- Second half of the pivot where a push rod drives a robot's hollow forearm. It goes in from outside.
- Datum: the forearm's middle plane, y toward the pin's side.
- Rod bearing: 12 mm bore, from y 1 to y 13. Its inner ring must be clamped.
- Opposite wall: inner face at y −27. A bush in it ends at y 1, with a seat 12 mm wide and 4 mm deep, then an M6 thread.
- Forearm wall on the pin's side: y 27 to 39, with a 16 mm bore.
- The upper arm's fork passes at y 41.5.
- Load: 1,900 N across the bearing at the peak, both ways.
- One per arm, 600 a year.

One piece has to cross the wall, the gap and the bearing, so I make a stepped pin and turn it from C45, journal and body in one chucking.

The body is 15.985 mm across and slides in the wall's bore. At y 13 it steps down to an 11.99 mm journal, and that shoulder clamps the inner ring against the bush. The journal runs on into the bush's seat and stops 0.5 mm above its floor.

An M6 screw holds it. Its head sits 15 mm down an 11 mm counterbore, and the pin itself ends at y 38, 1 mm inside the wall's face, so nothing meets the fork.

Taken as a beam between the walls' inner faces, 54 mm apart, the journal sees 1,900 × 34 × 20 / 54 = 23.9 N m. On 154 mm³ that is 155 MPa, which C45 bears.

The part in CadQuery (millimetres):

```python
"""Link pin."""

import cadquery as cq

PILOT_PLAY = 0.04
CLEARANCE = {2: 2.4, 2.5: 2.9, 3: 3.4, 4: 4.5, 5: 5.5, 6: 6.6, 8: 9, 10: 11}
COUNTERBORE = {3: (6, 3.3), 4: (7.5, 4.2), 5: (9.5, 5.4), 6: (11, 6.5)}
BEARINGS = {  # bore, outside, width
    "684": (4, 9, 4), "686": (6, 13, 5), "696": (6, 15, 5), "6805": (25, 37, 7), "6806": (30, 42, 7), "6809": (45, 58, 7),
    "6812": (60, 78, 10), "6900": (10, 22, 6), "6901": (12, 24, 6), "3001": (12, 28, 12), "71914": (70, 100, 16),
}
TIGHT_INSIDE = {"6812": 0.02, "6809": 0.015, "6805": 0.012, "6900": 0.006, "696": 0.004}
JOURNAL_PLAY = 0.01


def journal_d(bearing):
    return BEARINGS[bearing][0] + TIGHT_INSIDE.get(bearing, -JOURNAL_PLAY)


ROD_Y = 1
ROD_THICK = 12
CRANK_PIN_SEAT = 4
LINK_D = 16
LINK_SUNK = 1
LINK_SCREW_Y = 23
FORE_Y = 39


def pilot(diameter):
    """The radius of a spigot that slides into a bore of that diameter."""
    return (diameter - PILOT_PLAY) / 2


def link_pin():
    """Slides through the wall on its own side and the bearing into the bush; its screw clamps the inner ring against the shoulder at z = 0, which is y 13; z runs outward, as y does."""
    body, journal = pilot(LINK_D + 0.025), journal_d("3001") / 2
    tip, seat, end = 0.5 - ROD_THICK - CRANK_PIN_SEAT, LINK_SCREW_Y - ROD_Y - ROD_THICK, FORE_Y - LINK_SUNK - ROD_Y - ROD_THICK
    spigot = cq.Workplane("XY").circle(journal).extrude(tip).faces("<Z").edges().chamfer(0.5)
    return (
        cq.Workplane("XY")
        .circle(body)
        .extrude(end)
        .edges("%CIRCLE")
        .chamfer(0.3)
        .union(spigot)
        .faces(">Z")
        .workplane(origin=(0, 0, end))
        .cboreHole(CLEARANCE[6], COUNTERBORE[6][0], end - seat)
    )


result = link_pin()
```
